This part connects a pipetting robot's air cylinder to a disposable 20 mL tip.

Heights are measured down from the cylinder's lower face.
- The cylinder has an M10 x 1 thread right through its 15 mm end wall; the piston stops 1 mm above that wall. Round its mouth is a recess, 16 mm across and 1.2 mm deep, for a 12 x 1.5 mm O-ring.
- The tip's mouth is 20 mm across and 22.5 mm deep. Its rim stops at 20.5 mm, against a stripping plate.
- That plate is 3 mm thick, has a 21 mm hole and pushes the tip down 10 mm to release it. Two 6 mm rods carry it, one 24 mm in front of the part's axis and one 24 mm behind. With the head's cover and the plate off, three screws free the cylinder, which comes out downward between the rods.
- Seating takes up to 75 N. The joint must hold air both ways.
- A bought filter, 6.7 mm across and 10 mm long, must keep foam out of the cylinder and be changeable with tweezers.
- The part must unscrew with a spanner.
- Two a robot, 200 a year.

Two O-rings seal the tip, because a plain taper would need an exact mouth. The body is 19.8 mm across and enters the tip by 20 mm. Grooves 17.4 mm across hold 1.5 mm rings that stand 20.4 mm across. The mouth squeezes them by 13 %, and they still pass the stripping plate's 21 mm hole. They sit 3.5 and 7 mm inside the rim, so the 10 mm push frees both.

The lower end tapers over 4 mm to guide the tip on. A seat reamed to 6.6 mm grips the filter, which projects 2 mm for the tweezers. Above it runs a 4.5 mm air bore.

The M10 thread ends 1 mm short of the end wall's inner face, clear of the piston. The broad shoulder closes the O-ring's recess and takes the 75 N. Flats 17 mm across lie above the stripping plate. Its rods leave 42 mm between them, so on the robot a spanner's head, about 37 mm wide, gets in only if the flats happen to stop facing the rods. The cylinder therefore comes out first, and the part is unscrewed from it on the bench.

I turn it from 303 stainless, which cuts cleanly and stands repeated rubbing by tips, then mill the flats and passivate it.

CAD program (build123d, mm):

```python
"""Nozzle, its thread upward. Its shoulder, which meets the cylinder's lower face, is at z = -8."""

from build123d import *

SIDES = (1, -1)  # right, left
Z = Vector(0, 0, 1)
FLANGE_T = 8
NOZZLE_D, NOZZLE_L, NOZZLE_LEAD, NOZZLE_THREAD = 19.8, 48.5, (1.5, 4), 14  # for the tips' 20 mm mouth
BARRIER_DRILL, BARRIER_SEAT = (6.4, 8), (6.6, 7.5)  # diameter and depth, drilled and reamed
NOZZLE_RINGS = (-32, -35.5)


def at(point, z=Z, x=None):
    """A place whose z points the given way."""
    return Plane(point, x_dir=x, z_dir=z).location


DOWN = (Align.CENTER, Align.CENTER, Align.MAX)
CUT = Mode.SUBTRACT
DRILL_POINT = 0.3  # of the drill's diameter


def block(x, y, z, mode=Mode.ADD):
    """A box between two values on each axis."""
    with Locations((min(x), min(y), min(z))):
        Box(max(x) - min(x), max(y) - min(y), max(z) - min(z), align=Align.MIN, mode=mode)


def both(half):
    return (-half, half)


def half_section(points):
    """The (radius, z) outline of a turned piece."""
    with BuildSketch(Plane.XZ) as section:
        Polygon(*points, align=None)
    return section.sketch


def bore(d, mouths, depth, point=False):
    """Holes that go down the -z of each place; a drilled one ends in the drill's point."""
    with Locations(*mouths):
        Cylinder(d / 2, depth, align=DOWN, mode=CUT)
    if point:
        with Locations(*mouths), Locations((0, 0, -depth)):
            Cone(0, d / 2, DRILL_POINT * d, align=DOWN, mode=CUT)


NOZZLE_GROOVE = (17.4, 2)


def grooves(size, levels):
    d, width = size
    for z in levels:
        revolve(half_section([(d / 2, z - width / 2), (d, z - width / 2), (d, z + width / 2), (d / 2, z + width / 2)]), Axis.Z, mode=CUT)


NOZZLE_TOP = NOZZLE_THREAD - FLANGE_T

r, air, shoulder = NOZZLE_D / 2, 2.25, -FLANGE_T
with BuildPart() as nozzle:
    revolve(half_section([(air, -NOZZLE_L), (r - NOZZLE_LEAD[0], -NOZZLE_L), (r, NOZZLE_LEAD[1] - NOZZLE_L), (r, shoulder), (4.2, shoulder), (4.2, shoulder + 2), (5, shoulder + 2),
                          (5, NOZZLE_TOP - 0.7), (4.3, NOZZLE_TOP), (air, NOZZLE_TOP)]), Axis.Z)  # M10 x 1, with its relief
    grooves(NOZZLE_GROOVE, NOZZLE_RINGS)
    for d, deep in (BARRIER_DRILL, BARRIER_SEAT):
        bore(d, [at((0, 0, -NOZZLE_L), -Z)], deep)
    for s in SIDES:  # spanner flats, 17 across
        block((s * 8.5, s * NOZZLE_D), both(r), (shoulder - 13, shoulder - 4), CUT)

result = nozzle.part
```
